Some users of our 12-place rack want 13 mm tubes, 75 or 100 mm long. Give them a plate that they can swap in to hold these upright.

From the plate's centre, the tubes stand at x = ±14.75, ±44.25 and ±73.75, y = ±14 mm, on seats in a lower plate. Three columns 14 mm in diameter clamp your plate, at (-90, 0) and (90, ±18.5), with M8 studs through it. The whole rack, under 1 kg, is lifted out of a deep tank by this plate, with two fingers. At the plate's lowest level the tank is 202 x 59 mm inside. The lower plate, which has the same outline, must pass a fitting 18 mm across, which stands 5 mm out from the middle of the +x end wall; your plate stops 23 mm above it.

When not in use it slides into a slot 64 mm wide, 9 high and 262 long. Solvents drip on it. One per set, 500 a year.

The storage slot decides the thickness: 8 mm goes in with 1 mm to spare. PP sheet bears the solvents, and at this number I drill and mill the plate.

The outline is 196 x 54 mm, which leaves about 2.5 mm to the tank's long walls and 3 at its ends. The +x end has a notch 23 mm wide and 8 deep, because one outline serves both plates: on the lower one it passes the fitting with 2.5 mm a side.

The twelve holes are 13.5 mm, half a millimetre over the tube, and open to 15.5 at the top so that a tube finds its way in. The three stud holes are 8.2 mm.

For lifting there are two 18 mm finger holes on the centre line, at x = ±29.5. Each sits in the middle of four tube places, 20.3 mm from their axes, so 20.3 - 9 - 7.75 = 3.6 mm of plate remains between the holes at the top, where they are widest.

The model, in build123d:

```python
"""Small tube plate."""

from build123d import *

COLUMNS, PITCH, ROW_GAP = 6, 29.5, 28
FRONT = [((i - (COLUMNS - 1) / 2) * PITCH, -ROW_GAP / 2) for i in range(COLUMNS)]
REAR = [(x, -y) for x, y in FRONT]
PLATE_L, PLATE_W, PLATE_T, PLATE_R = 196, 54, 10, 3
NOTCH_W, NOTCH_DEPTH, NOTCH_R, NOTCH_LEAD = 23, 8, 5, 2  # lets the lower plate, of the same outline, past the fitting, and only this way round
TUBE_LEAD = 1
SMALL_HOLE, SMALL_PLATE_T = 13.5, 8  # the change plate for 13 mm tubes, kept in the storage slot
FINGER_D, FINGERS = 18, [(-PITCH, 0), (PITCH, 0)]  # to lift the rack by
DIMPLE_ANGLE = 120
POST_HOLE = 8.2
POST_X = 90
POST_Y = 18.5
POSTS = [(-POST_X, 0), (POST_X, -POST_Y), (POST_X, POST_Y)]


def make_plate(thickness=PLATE_T):
    """The outline and post holes that the rack's plates share."""
    with BuildPart() as plate:
        with BuildSketch() as outline:
            RectangleRounded(PLATE_L, PLATE_W, PLATE_R)
            with Locations((PLATE_L / 2 - NOTCH_DEPTH + NOTCH_W / 2, 0)):
                RectangleRounded(NOTCH_W, NOTCH_W, NOTCH_R, mode=Mode.SUBTRACT)
            fillet(outline.vertices().group_by(Axis.X)[-1].sort_by(Axis.Y)[1:3], NOTCH_LEAD)
        extrude(amount=thickness)
        with Locations(*POSTS):
            Hole(POST_HOLE / 2)
    return plate.part


hole = SMALL_HOLE
thickness = SMALL_PLATE_T

with BuildPart() as plate:
    add(make_plate(thickness))
    with Locations(Plane.XY.offset(thickness)), Locations(*FRONT, *REAR):
        CounterSinkHole(hole / 2, hole / 2 + TUBE_LEAD, counter_sink_angle=DIMPLE_ANGLE)
    with Locations(*FINGERS):
        Hole(FINGER_D / 2)

result = plate.part
```
